The base carries the contacts and interlock of two opposed crane buttons at 4 A and 250 V; 40,000 a year. From the centre of its joint with the cover, two pushers, 4.4 mm thick and 23.4 mm long, stand 16 mm to either side with their feet 2.6 mm above the joint, and travel 6 mm down on springs 3.5 mm inside and 14 mm long at rest; between them a rocker turns on a trunnion 3.8 mm thick and 10 mm long, 2.15 mm below the joint, and takes 100 N from each button, 200 N in all, when both are pushed. Brass conductors 1.6 mm thick lie flush with the joint, with five terminal screws 13.5 mm off the centre line whose 7 mm square wire clamps must not turn; two fixing screws pass 14 mm either side of the centre, the cores need a tie point, and the room is 64 mm long, 37 mm wide and 14.5 mm deep below the joint.

Live brass lies directly in this part, so it is moulded in flame-retardant glass-filled nylon.

One narrow well guides both pushers, with about 0.25 mm of play a side where they run. Its floor lies 14 - 2.6 = 11.4 mm down, where the springs need it, and with a 1.6 mm wall the base ends at 13 mm. Pins 3.2 mm thick keep the springs upright. The pushers enter the well only during their stroke, so its mouth flares to 0.75 mm of play a side and cannot catch them.

The rocker drops into two bearings open at the top. They carry about 5 mm of the trunnion's length, so 100 N from each button gives 2 x 100 / (5 x 3.8) = 10.5 MPa, which this nylon bears easily, with 2 mm of plastic below.

Beds 1.6 mm deep hold the conductors flush, so the cover traps them. Below, each wire clamp has a walled bay 7.4 mm wide that stops it from turning and separates it from its neighbour.

Two pegs pass through the cover and are heat-staked over it. A small bridge at one end takes a cable tie.

The model, in CadQuery:

```python
"""Switch base. z = 0 lies 20 mm above its joint with the cover, which is at DECK."""

import math
import cadquery as cq

DRAFT = 0.6
PLAY = 0.15
PITCH = 32
BLOCK_L = 59.5
BLOCK_W = 35
BLOCK_WALL = 1.6
DECK = -20
DECK_T = 3
BRIM = 1.8
BLOCK_SCREWS, BLOCK_SEAT, PEGS = [(0, 14), (0, -14)], -24, [(16, 13.5), (-16, -13.5)]
PEG_D, PEG_HEAD, PEG_HEAD_H = 2.4, 4, 0.8
TIE_X, TIE_Y = BLOCK_L / 2 + 1.5, -6.5
PUSHER_L = 23.4
PUSHER_T = 4.4
PUSHER_FOOT = -17.4
POLE = 7.5
LEAD_IN = 0.6
STRIP = 1.6
TAIL_D = 2.4
TAIL_H = 0.4
CONTACT_Y = 5.6
SCREW_Y = 13.5
FINGER_W = 7
FINGER_Y = 3
SPINE_Y = (6, 9.5)
TAB_Y = 17.3
SLOW_X, FAST_X = PITCH / 2 + POLE, PITCH / 2 - POLE
TERMINAL = (0,), (0,)
FAST_RAIL = (-FAST_X, FAST_X), (-FAST_X,)
COMMON_RAIL = (-SLOW_X, -FAST_X, FAST_X, SLOW_X), (-SLOW_X, SLOW_X)
ROCKER_R = 1.5
ROCKER_GAP = 3.25
TRUNNION = 10
TRUNNION_R = 1.9
PIVOT = PUSHER_FOOT - ROCKER_GAP - ROCKER_R
SPRINGS = {
    "Return spring": (0.4, 4.3, 13, 21, 14),
}
FITTED = {name: sizes[-1] for name, sizes in SPRINGS.items()}
HALF_TURN = cq.Location((0, 0, 0), (0, 0, 1), 180)


def level(z):
    return cq.Workplane("XY", origin=(0, 0, z))


def flare(height):
    """What the draft adds to a width over this height."""
    return 2 * height * math.tan(math.radians(DRAFT))


def rounded_block(w, h, r, z0, z1, x=0, y=0):
    """A block with rounded corners from height z0 to z1, narrowing on the way by the draft angle."""
    return (
        cq.Workplane("XY", origin=(x, y, z0))
        .sketch()
        .rect(w, h)
        .vertices()
        .fillet(r)
        .finalize()
        .extrude(z1 - z0, taper=DRAFT)
    )


def conductor(contacts, screws):
    """A terminal or rail: a finger for each contact, a tab for each screw, and a spine that joins them."""
    strip = (
        level(DECK)
        .moveTo(0, sum(SPINE_Y) / 2)
        .rect(2 * max(contacts) + FINGER_W, SPINE_Y[1] - SPINE_Y[0])
        .extrude(-STRIP)
    )
    for x in contacts:
        end = TAB_Y if x in screws else SPINE_Y[1]
        strip = strip.union(
            level(DECK).moveTo(x, (end + FINGER_Y) / 2).rect(FINGER_W, end - FINGER_Y).extrude(-STRIP)
        )
    return strip.edges("|Z").fillet(0.6)


PAIR_STRIPS = [
    (cq.Location(), COMMON_RAIL),
    (HALF_TURN, FAST_RAIL),
    (cq.Location((-SLOW_X, 0, 0)) * HALF_TURN, TERMINAL),
    (cq.Location((SLOW_X, 0, 0)) * HALF_TURN, TERMINAL),
]


def contact_places(strips, y=CONTACT_Y):
    return [(place * cq.Location((x, y, 0))).toTuple()[0] for place, (contacts, _) in strips for x in contacts]


def screw_places(strips, y=SCREW_Y):
    return [(place * cq.Location((x, y, 0))).toTuple()[0] for place, (_, screws) in strips for x in screws]


def terminal_seats(body, strips, deck):
    """On a base: beds for the conductors, and a walled bay for each clamp plate."""
    bay = FINGER_W + 2 * PLAY
    body = body.union(
        level(deck - DECK_T)
        .pushPoints(screw_places(strips, SCREW_Y - 0.6))
        .rect(bay + 2.8, 8.6)
        .extrude(-3, taper=DRAFT)
    )
    for place, kind in strips:
        bed = conductor(*kind).faces(">Z").wires().toPending().offset2D(PLAY).extrude(-STRIP, combine=False)
        body = body.cut(cq.Workplane(obj=bed.val().moved(place)))
    body = body.cut(level(deck).pushPoints(contact_places(strips, FINGER_Y)).rect(bay, 3).extrude(-STRIP))
    depth = DECK_T + 3
    body = body.cut(
        level(deck - depth)
        .pushPoints(screw_places(strips, SCREW_Y + 1.5))
        .rect(bay + 0.1 + flare(depth), 10 + flare(depth))
        .extrude(depth, taper=DRAFT)
    )
    return body.cut(
        level(deck).pushPoints(contact_places(strips)).circle((TAIL_D + 0.4) / 2).extrude(-(STRIP + TAIL_H + PLAY))
    )


def cover_pegs(body, places, deck, top):
    """On a base: the pegs, drawn as heat-staked over the cover. They are moulded straight, 4 mm high and without heads."""
    pegs = level(deck).pushPoints(places).circle(PEG_D / 2).extrude(top - deck, taper=DRAFT)
    heads = level(top).pushPoints(places).circle(PEG_HEAD / 2).extrude(PEG_HEAD_H, taper=8)
    return body.union(pegs).union(heads)


def well(body, length, deck, floor, springs):
    """On a base: the well in which pushers and return springs run."""
    bottom = floor - BLOCK_WALL
    wider = flare(deck - bottom)
    body = body.union(
        rounded_block(
            length + 2 * (PLAY + BLOCK_WALL) - 0.4 + wider,
            PUSHER_T + 2 * (PLAY + BLOCK_WALL) + wider,
            1 + wider / 2,
            deck,
            bottom,
        )
    )
    wider = flare(deck - floor)
    body = body.cut(
        level(deck)
        .rect(length + 2 * PLAY + wider, PUSHER_T + 2 * PLAY + wider)
        .extrude(floor - deck, taper=DRAFT)
    )
    # pins keep the springs straight
    return body.union(level(floor).pushPoints(springs).circle(1.6).extrude(6, taper=2))


body = rounded_block(BLOCK_L, BLOCK_W, 1, DECK, DECK - DECK_T)

# a bridge for the tie that holds the cores
bridge_h = DECK_T + 3
bridge = rounded_block(5.4, 8, 0.6, DECK, DECK - bridge_h, TIE_X, TIE_Y).cut(
    level(DECK - bridge_h)
    .pushPoints([(TIE_X, TIE_Y + 1.9), (TIE_X, TIE_Y - 1.9)])
    .rect(3 + flare(bridge_h), 1.8 + flare(bridge_h))
    .extrude(bridge_h, taper=DRAFT)
)
body = body.union(bridge)

body = body.union(
    level(DECK - DECK_T).pushPoints(BLOCK_SCREWS).circle(3).extrude(BLOCK_SEAT - (DECK - DECK_T), taper=DRAFT)
)
body = body.union(
    rounded_block(2 * TRUNNION_R + 3.6, TRUNNION + 3.6, 1, DECK - DECK_T, PIVOT - TRUNNION_R - 2)
)
body = well(
    body, PITCH + PUSHER_L, DECK, PUSHER_FOOT - FITTED["Return spring"], [(PITCH / 2, 0), (-PITCH / 2, 0)]
)

# the well's mouth is wider than the cover's slot
body = body.cut(
    level(DECK)
    .rect(PITCH + PUSHER_L + 2 * (PLAY + LEAD_IN), PUSHER_T + 2 * (PLAY + LEAD_IN))
    .extrude(-LEAD_IN, taper=45)
)
body = terminal_seats(body, PAIR_STRIPS, DECK)
body = cover_pegs(body, PEGS, DECK, DECK + BRIM)

# the rocker's bearings
bearing_d = 2 * (TRUNNION_R + PLAY)
body = body.cut(
    cq.Workplane("XZ", origin=(0, 0, PIVOT + PLAY + 2))
    .slot2D(4 + bearing_d, bearing_d, 90)
    .extrude(TRUNNION / 2 + PLAY, both=True)
)
body = body.cut(level(0).pushPoints(BLOCK_SCREWS).circle(1.6).extrude(30, both=True))

result = body
```
